At the rear of an indoor robot's shell, upright skirt faces of 1 mm steel meet at 135 degrees with an open seam of 1.3 mm, from 22 to 71 mm above the floor. Something must hold the two faces in line from inside, unseen, when the robot backs into a low object and up to 40 N comes on one seam. Above 50 mm the frame stands close behind the skirt, so that part of the seam is not free. Each robot has two such seams, which makes 240 pieces a year.

An angle of the same 1 mm steel, bent to the seam's own 135 degrees, lies flat on both faces and can be spot-welded from behind. It then goes through powder coating with the shell, and nothing shows outside but the seam.

The legs are 14 mm wide, enough for a weld clear of the bend. The piece is 20 mm long, and fits between the skirt's lower edge and the frame.

If 40 N acts at the middle of a leg, 7 mm from the crease, it gives 280 N mm on a 20 x 1 section, or 84 MPa. That is below the yield of DC01. Laser cutting and one bend make it, with no tool to pay for.

The model, in OpenSCAD:

```openscad
// Skirt tie. Its outer crease lies along z, with the origin at the crease's middle, which stands 36 mm above the floor in the robot.

$fn = 96;

SKIN = 1;
TIE_L = 20;
TIE_W = 14;

angle = 45;  // between the faces' outward normals, where the faces meet at 135 degrees
radius = SKIN;  // inside the bend

back = TIE_W * sin(angle / 2);
aside = TIE_W * cos(angle / 2);

function arc(r, from, to) =
    let (step = sign(to - from) * 360 / $fn)
    [for (t = [from : step : to]) r * [cos(t), sin(t)]];

module strap_profile() {
    depth = radius + SKIN;  // of the bend's axis under the outer faces
    axis = [-depth / cos(angle / 2), 0];
    inward = -SKIN * [cos(angle / 2), sin(angle / 2)];

    polygon(concat(
        [for (p = arc(radius + SKIN, -angle / 2, angle / 2)) axis + p],
        [[-back, aside], [-back, aside] + inward],
        [for (p = arc(radius, angle / 2, -angle / 2)) axis + p],
        [[-back + inward.x, -aside - inward.y], [-back, -aside]]
    ));
}

linear_extrude(height = TIE_L, center = true)
    strap_profile();
```
